This is the floor plate of a wheeled robot's chassis, lying on two steel rails 25 mm wide at x = ±107.5; x runs sideways and y backward from the midpoint between the drive wheels. It carries an 11 kg battery in the middle, held by a 25 mm strap that passes down at y = ±70 to 71; four posts on M8 screws at (±135, ±80); rubber mounts with M6 studs at (±145, −226) and (±145, 200); four switches, each on two M3 screws 40 apart in x about (±60, −226) and (±60, 200); an M6 earth screw at (−45, −86); and, from below, spring guides on M5 screws at (±145, 63), with 24 mm flanges that push up with 480 N. Upright motors sweep x beyond ±130 from y = −181 to −110, the wheels begin at x = ±210, and five plates a year are wanted.

The spring guides decide the thickness. Each pushes up 25 mm outside its rail, so the overhang sees 480 × 25 = 12,000 N mm. Spread at 45° from the guide's flange, about 74 mm of width carries it. In 3 mm plate that is 12,000/(74 × 9/6) = 108 MPa; 2 mm would reach 243 and yield.

Mild steel welds to the rails, and one laser-cut blank of 330 × 455 mm places every unit relative to the others. The M3 threads for the switches are tapped straight into the plate, about six turns deep.

Two notches narrow the plate to 250 mm where the motors stand, which leaves 5 mm beside them. Slots of 28 × 4 pass the strap. Two openings of 150 × 80, ahead of and behind the battery, take out nearly 0.6 kg where no unit sits. Corners are rounded at 8 mm.

CAD program (CadQuery, mm):

```python
"""Deck. Notched for the wheel motors, and slotted for the battery's strap."""

import math
import cadquery as cq

CLEAR = {3: 3.4, 4: 4.5, 5: 5.5, 6: 6.6, 8: 9, 10: 11}
DECK_T, DECK_W, DECK_Y0, DECK_Y1, DECK_NOTCH, EARTH_AT = 3, 330, -240, 215, (125, -184, -104), (-45, -86)
STRUT_X = 145
STRUT_Y = 63
BATTERY = (200, 130, 150)
TRAY_T = 2
STRAP_SLOT = (28, 4)
BUMPER_X = 145
BUMPER_YS = (-226, 200)
FEELER_X = 60
FEELER_BOLTS = 40
LOWER_X = 135
LOWER_Y = 80
SIDES = (1, -1)


def sin(a): return math.sin(math.radians(a))


def cos(a): return math.cos(math.radians(a))


def ring(count, r, first=0):
    """Points evenly spaced on a circle."""
    return [(r * cos(first + 360 * k / count), r * sin(first + 360 * k / count)) for k in range(count)]


def corners(w, h, x=0, y=0):
    """The four corners of a rectangle."""
    return [(x + a * w / 2, y + b * h / 2) for a in SIDES for b in SIDES]


def rounded(w, h, r, points):
    """Blocks with rounded corners, as thick as the deck."""
    return cq.Workplane("XY").pushPoints(points).rect(w, h).extrude(DECK_T).edges("|Z").fillet(r)


BUMPER_MOUNTS, FEELERS = ([(s * x, y) for s in SIDES for y in ys] for x, ys in ((BUMPER_X, BUMPER_YS), (FEELER_X, BUMPER_YS)))
LOWER_POSTS = corners(2 * LOWER_X, 2 * LOWER_Y)
DECK_TAPS = [(x + s * FEELER_BOLTS / 2, y) for x, y in FEELERS for s in SIDES]
TRAY_HALF = BATTERY[1] / 2 + 2 * TRAY_T + 0.5

x, y0, y1 = DECK_NOTCH
result = (
    cq.Workplane("XY")
    .center(0, (DECK_Y0 + DECK_Y1) / 2)
    .rect(DECK_W, DECK_Y1 - DECK_Y0)
    .extrude(DECK_T)
    .faces(">Z")
    .workplane(origin=(0, 0, 0))
    .pushPoints([(k * DECK_W / 2, (y0 + y1) / 2) for k in SIDES])
    .rect(DECK_W - 2 * x, y1 - y0)
    .cutThruAll()
    .edges("|Z")
    .fillet(8)
    .cut(rounded(150, 80, 15, ring(2, 140, 90)))
    .cut(rounded(*STRAP_SLOT, 1, ring(2, TRAY_HALF + STRAP_SLOT[1] / 2, 90)))
    .pushPoints(LOWER_POSTS)
    .hole(CLEAR[8])
    .pushPoints([*BUMPER_MOUNTS, EARTH_AT])
    .hole(CLEAR[6])
    .pushPoints([(k * STRUT_X, STRUT_Y) for k in SIDES])
    .hole(CLEAR[5])
    .pushPoints(DECK_TAPS)
    .hole(3)
)
```
